An air-driven feeder unit needs a plate for its type code and ratings, readable for the life of the machine. It lies on the flat top of an aluminium housing.

Measured from the housing's front face and centreline:

- Free area: from 52 to 76 mm, and 22 mm to each side. Mounting slots lie in front of it.
- Two #2 drive screws at 65.1 mm, 16.4 mm to each side. Shank 2.5 mm across and 3.2 mm long; head 4.0 mm.
- The screws need at least 2.5 mm of their length in the housing.
- Oil mist, −20 to +70 °C; no load.
- Hands pass over it when the unit is adjusted.
- 1,000 a year.

The plate has to stay flat, resist oil and take a lasting mark. Aluminium 5052 sheet does this, and at 0.5 mm it leaves 2.7 mm of each drive screw in the housing.

At 19.5 by 39 mm it uses most of the free area for text. The screw holes lie 32.8 mm apart and 0.7 mm off the middle of the short side. With the screws at 65.1 mm, the plate covers 54.65 to 74.15 mm and stays inside the area at both ends.

The holes are 2.9 mm, so the 2.5 mm shanks pass freely and the 4.0 mm heads still clamp the plate. The corners have 2.8 mm radii, and the cut blank is tumbled, so no sharp edge meets a hand.

Cutting the outline by laser needs no tool, which suits 1,000 a year.

The part in build123d (millimetres):

```python
"""Nameplate. X runs rearward and Z up; the origin is the middle of the underside, 64.4 behind the housing's front face."""

from build123d import *

SIDES = (1, -1)  # of the housing's centreline
PLATE_X, PLATE_L, PLATE_W, PLATE_T, PLATE_R = 64.4, 19.5, 39.0, 0.5, 2.8
RIVET_X, RIVET_PITCH = 65.1, 32.8
RIVET_CLEAR = 2.9
RIVETS = [(RIVET_X, side * RIVET_PITCH / 2) for side in SIDES]

with BuildPart() as plate:
    with BuildSketch():
        RectangleRounded(PLATE_L, PLATE_W, PLATE_R)
        with Locations([(x - PLATE_X, y) for x, y in RIVETS]):
            Circle(RIVET_CLEAR / 2, mode=Mode.SUBTRACT)
    extrude(amount=PLATE_T)

result = plate.part
```
